- The hinge of a track unit's tension arm, low in the frame's nose. The arm swings slowly, with quick recoils.
- Frame: 40 mm bores through plates that reach from 101 to 139 mm on each side of the middle.
- Arm: two dry-running bushes, 40 mm bore, from 54 to 94 mm on each side.
- Worst load: 130 kN across the pin.
- Keeper: a plate 6.35 mm thick on the frame's outboard face. Its edge stands 13.2 mm from the pin's axis, and it must stop the pin from turning and sliding.
- Room: a wheel hub turns 187 mm from the middle. Its flange stands in the pin's way out, but has a notch 46 mm wide that can be turned to the pin when the wheel is off.
- Service: after years in mud it must still come out, towards the outboard side.
- 200 a year.

Each bush passes 65 kN to a frame plate whose middle is 46 mm further out. That bends the pin with 3 kN m, about 480 MPa in 40 mm, too much for plain structural steel. I use 42CrMo4, quenched and tempered. The surface is induction hardened and ground to 39.94 mm, because the dry bushes need a hard, smooth partner.

A 7 mm slot across one side takes the keeper, so no head or nut is needed and the pin can't turn in its bores. The slot lies outside the frame, where there is no bending.

The pin is 294 mm long. It stands out 14 mm at the keeper's end, well short of the hub, and 2 mm at the other. For the day when it is rusted in, the outboard end has an M16 thread, 22 mm deep, for a puller. The tensioner's oil pressure is let off first, because it loads both the wheel and the pin. Then the wheel comes off, and the pin is drawn out through the notch in the hub.

The part in OpenSCAD (millimetres):

```openscad
// Arm pin.

$fn = 96;

T6 = 6.35;
T19 = 19.05;
RUNNING_PLAY = 0.06;
FRAME_W = 120;
NOSE_W = FRAME_W + T19;
PIN_D = 40;
PIN_PROUD = 14;
PULLER_THREAD = [16, 22];   // diameter, depth
PITCH = 2;                  // M16
KEEPER_EDGE = 13;
KEEPER_SLOT = 7;
eps = 0.01;

// A round bar from z0 to z1, chamfered at both ends.
module bar(d, z0, z1, edge = 1) {
    r = d / 2;
    rotate_extrude()
        polygon([
            [0, z0], [r - edge, z0], [r, z0 + edge],
            [r, z1 - edge], [r - edge, z1], [0, z1]
        ]);
}

// A blind hole down from z = 0, with its drill point and its thread.
module drilled(d, depth, thread, thread_depth) {
    rotate_extrude()
        polygon([
            [0, eps], [thread / 2, eps], [thread / 2, -thread_depth],
            [d / 2, -thread_depth], [d / 2, -depth], [0, -depth - 0.3 * d]
        ]);
}

module tapped(d, depth) {
    drilled(d - PITCH, depth + 3 * PITCH, d, depth);
}

face_w = NOSE_W;

difference() {
    bar(PIN_D - RUNNING_PLAY, -face_w - 2, face_w + PIN_PROUD, 2);

    translate([-PIN_D / 2, -KEEPER_EDGE - PIN_D, face_w + T6 / 2 - KEEPER_SLOT / 2])
        cube([PIN_D, PIN_D, KEEPER_SLOT]);

    translate([0, 0, face_w + PIN_PROUD])
        tapped(PULLER_THREAD[0], PULLER_THREAD[1]);
}
```
